This is one piece of a trouser thigh that a powered leg frame pulls on. Distances run down the leg's outer side from the hip axis.

The thigh is close to a cone, 172 mm across at 135 mm and 132 mm across at 345 mm, where the sleeve ends. A stretch strip under the frame covers the outer 100 degrees of the turn. Your panel starts at one edge of that strip and meets its mirror image on the inside of the leg. Seams are flatlock and take no allowance. Stretch cloth from seat and knee tucks in under both ends.

Three 25 mm straps are sewn to the panel at 170, 237 and 304 mm. Together they bring in up to 152 N, when hip and knee both turn the frame the same way with 15 N m and the frame has slid up by its full 40 mm, which leaves the straps at a mean of 197 mm, and the panel mustn't give under it. A 25 mm tab from the hip is sewn on too, at 118 mm on one leg and 150 mm on the other. The groin needs room. It gets sweaty and is washed between wearers. Twenty a year.

If the cloth stretches, the frame moves before the leg does, so this panel is non-stretch woven fabric, 0.8 mm thick. The stretch strip beside it takes up differences in girth.

With 100 degrees taken by that strip, 260 remain, and each half covers 130. A cone unrolls without darts, so the panel is one flat piece, cut to its outline on the flat-bed cutter. Its hem is an arc about 150 mm long, square to the leg.

The upper edge slopes by 22 degrees, down toward the inside. The panel is therefore about 233 mm long beside the stretch strip, but only 176 mm at the inseam, which keeps the stiff cloth out of the groin. The two lower straps lie wholly on it; the top one's sewn end runs up to 20 mm past the sloping edge, so its stitches must keep to the part that overlaps. The two halves together form a sling round the inner thigh, so the straps' pull spreads over the cloth and doesn't cut in as three bands.

The part in CadQuery (millimetres):

```python
"""Thigh woven panel A. From the knit to the inseam.

The origin is the apex of the thigh's cone, 1032 mm down its outer side from the hip axis; z runs up the cone's axis, x toward the leg's outer side.
"""

import math
import cadquery as cq

CLOTH = 0.8
THIGH_TAPER = 5.5
THIGH_TOP, THIGH_TOP_R, THIGH_TOP_SLANT, THIGH_HEM, THIGH_KNIT = 135, 86, 22, 345, 50


def sin(degrees):
    return math.sin(math.radians(degrees))


def cos(degrees):
    return math.cos(math.radians(degrees))


def tan(degrees):
    return math.tan(math.radians(degrees))


def polar(radius, degrees):
    return radius * cos(degrees), radius * sin(degrees)


THIGH_APEX = THIGH_TOP + THIGH_TOP_R / sin(THIGH_TAPER)  # where the thigh's cone would end


def turned(profile):
    """A body of revolution about z from (radius, z) corners."""
    return cq.Workplane("XZ").polyline(profile).close().revolve(360, (0, 0), (0, 1))


def thigh_form(grow, top, bottom):
    """The thigh's cone between two stations of its outer side, in the cone's frame; grow is measured from the knit's outside."""
    low, high = ((THIGH_APEX - down) * cos(THIGH_TAPER) for down in (bottom, top))
    return turned([(0, low), *((z * tan(THIGH_TAPER) + grow / cos(THIGH_TAPER), z) for z in (low, high)), (0, high)])


def thigh_sleeve():
    """The top dips toward the inseam; the hem is square to the leg."""
    top = cq.Plane(
        origin=(0, 0, (THIGH_APEX - THIGH_TOP) * cos(THIGH_TAPER)),
        xDir=(cos(THIGH_TOP_SLANT), 0, sin(THIGH_TOP_SLANT)),
        normal=(-sin(THIGH_TOP_SLANT), 0, cos(THIGH_TOP_SLANT)),
    )
    return (
        thigh_form(CLOTH, THIGH_TOP - 60, THIGH_HEM)
        .cut(thigh_form(0, THIGH_TOP - 70, THIGH_HEM + 10))
        .cut(cq.Workplane(top).rect(400, 400).extrude(200))
    )


def thigh_knit_wedge():
    return (
        cq.Workplane("XY")
        .polyline([(0, 0), polar(200, -THIGH_KNIT), polar(200, THIGH_KNIT)])
        .close()
        .extrude(THIGH_APEX)
    )


way = 1

side = cq.Workplane("XY").center(0, way * 100).rect(400, 200).extrude(THIGH_APEX)

result = thigh_sleeve().cut(thigh_knit_wedge()).intersect(side)
```
